Two parallel wires, each 2.4 mm thick and 28.4 mm apart between centres, are the ends of a ring round a glass jar's neck. Design the tie that holds them at that spacing and so keeps the ring tight. They push apart with about 60 N all the time; a hard knock on the jar's latch adds to this for a moment.

The tie goes on last. By then the wires' far ends are closed off by the lid's hinge, so it can't be threaded over them. Along the wires there is 2.6 mm of room, between the glass and the start of a bend. It must stay put through years of kitchen damp and dishwashing, and must not need heat near the glass. Quantity: 200,000 a year.

Since the tie cannot be threaded on, it has to arrive open and be closed in place. I make it from 1.5 mm half-hard 304 wire, which fits the 2.6 mm of room. A wire bender forms an open hairpin; it slides over both legs from the side, and its longer arm is crimped round the second leg.

Closed, it is a flat oval, 2.4 mm high inside, so it fits closely round both wires. The two ends meet on the lower long side next to one leg, 0.5 mm apart, with a 3 mm tail past the curl.

Because the lower side is open, the upper strand carries the whole pull, 1.95 mm off its line: 60 × 1.95 / 0.33 mm³ = 355 MPa in bending, plus 34 MPa in tension. Half-hard wire takes that. The extra pull from a knock needs a test.

The part in CadQuery (millimetres):

```python
"""Link."""

import cadquery as cq

WIRE, LINK_WIRE = 2.4, 1.5
BEND_R = 2.7  # of the centre line
EYE_X = 11.5
LEG_X = EYE_X + BEND_R
LINK_R = (WIRE + LINK_WIRE) / 2
LINK_TAIL, LINK_GAP = 3, 0.5  # its short end is crimped round one leg, and meets the long one underneath


def link_path():
    return (
        cq.Workplane("XZ")
        .moveTo(LEG_X - LINK_TAIL - LINK_GAP, -LINK_R)
        .lineTo(-LEG_X, -LINK_R)
        .threePointArc((-LEG_X - LINK_R, 0), (-LEG_X, LINK_R))
        .lineTo(LEG_X, LINK_R)
        .threePointArc((LEG_X + LINK_R, 0), (LEG_X, -LINK_R))
        .lineTo(LEG_X - LINK_TAIL, -LINK_R)
        .wire()
    )


path = link_path()
d = LINK_WIRE

result = (
    cq.Workplane("ZY", origin=(LEG_X - LINK_TAIL - LINK_GAP, 0, -LINK_R))
    .circle(d / 2)
    .sweep(path)
)
```
